Along the outside of a paint robot's arm runs a bundle of up to two 8 mm hoses, two 6 mm hoses, a 4 mm tube and a thin earth wire. It needs guides that hold it with its centre 36 mm above the cast aluminium surface. The hoses must be able to slide and twist a little as the arm moves, and must not chafe.

Hose ends are bare when they are laid; the wire ends in an M6 ring. The M4 holes go right through the casting's wall, which is only 5 mm thick at two of the places and 9 to 10 mm at the others. Paint and thinner get everywhere. Loads are a few newtons from the hoses' own bending. Each robot takes four, so 1,200 a year.

Nothing here needs strength, so the choice falls on a material that slides well and stands thinner: acetal, milled from plate.

A one-piece block will do because the hose ends are bare and can be threaded through. It is 46 mm wide, 52 mm high and 30 mm long. The 19 mm bore has an area of 283 mm² for about 170 mm² of hoses, so they lie loose and can shift. Hoses that slide and bend over sharp edges would chafe, so both ends of the bore are rounded to a radius of 3 mm; the 6.5 mm of block above the bore has room for that.

Two M4 screws stand 17 mm either side of the bore. From the top they would have to be nearly 60 mm long. Counterbores of 8 mm, 19 mm deep, put the heads at 33 mm, and a common 40 mm screw then reaches 7 mm into the casting. Where the wall is 5 mm thick its tip stands 2 mm out inside, and the 5 mm of thread that hold it are plenty for a few newtons. Between counterbore and hoses 3.5 mm of wall remains.

The part in CadQuery (millimetres):

```python
"""Hose clamp."""

import cadquery as cq

CLAMP_RISE = 36
CLAMP_BORE = 19
CLAMP_SEAT = 33
CLAMP_HOLES = [(0, -17), (0, 17)]

top = CLAMP_RISE + 16

clamp = (
    cq.Workplane("XY")
    .box(30, 46, top, centered=(True, True, False))
    .faces(">X")
    .workplane(origin=(15, 0, CLAMP_RISE))
    .hole(CLAMP_BORE)
    .edges("%CIRCLE")
    .fillet(3)  # both ends of the bore, so that the hoses don't chafe
    .edges("|X and >Z")
    .fillet(5)
)

clamp = (
    clamp.faces(">Z")
    .workplane(origin=(0, 0, top))
    .pushPoints(CLAMP_HOLES)
    .cboreHole(4.5, 8, top - CLAMP_SEAT)
)

result = clamp
```
